A removable frame of 20 × 20 × 1.5 mm steel tube carries the fogger on a robot's flat deck. It needs four feet to hold it down, one near each end of its two cross rails.

For each foot, the deck has a 6.6 mm hole over an M6 nut. The hole's centre is 23 mm ahead of the rail's front face and 10 mm in from the rail's end. The rail lies directly on the deck. An M6 × 20 button-head screw, 10.5 mm across its head, goes in from above, and the frame must lift off once four screws are out.

The frame and its load weigh about 15 kg. In a hard bounce it lifts with 1 g, and two feet may take all of it, 74 N each. Outdoors and wet; 240 a year.

Holes through the rail would crush its thin wall or need sleeves, so a flat tab beside the rail takes the screw. It is laser cut from 3 mm S235 and welded to the rail's front face, then coated with the frame.

The tab is 20 mm wide, so that with the screw 10 mm in, its edge is flush with the rail's end. It is 36 mm long: 23 mm from the rail to the 6.6 mm hole and 13 mm beyond it. The two corners at the weld are left square, to lie along the rail; the free ones have a 4 mm radius.

A lift of 74 N over 23 mm is 1.7 N m at the weld. The section of 20 × 3²/6 = 30 mm³ sees 57 MPa, well under the 235 MPa at which it would bend.

The part in OpenSCAD (millimetres):

```openscad
// Rail foot. The origin is the hole's centre, on the deck; x runs back to the rail, whose middle is FOOT_REACH away.

$fn = 96;

CLEARANCE_6 = 6.6;
RAIL = 20;
FOOT_L = 36;
FOOT_T = 3;
FOOT_REACH = 33;
CORNER_R = 4;
eps = 0.01;

front = FOOT_REACH - RAIL / 2 - FOOT_L;
back = FOOT_REACH - RAIL / 2;

module outline() {
    hull() {
        for (y = [-1, 1])
            translate([front + CORNER_R, y * (RAIL / 2 - CORNER_R)])
                circle(r = CORNER_R);
        translate([back - CORNER_R, -RAIL / 2])
            square([CORNER_R, RAIL]);
    }
}

difference() {
    linear_extrude(height = FOOT_T)
        outline();
    translate([0, 0, -eps])
        cylinder(d = CLEARANCE_6, h = FOOT_T + 2 * eps);
}
```
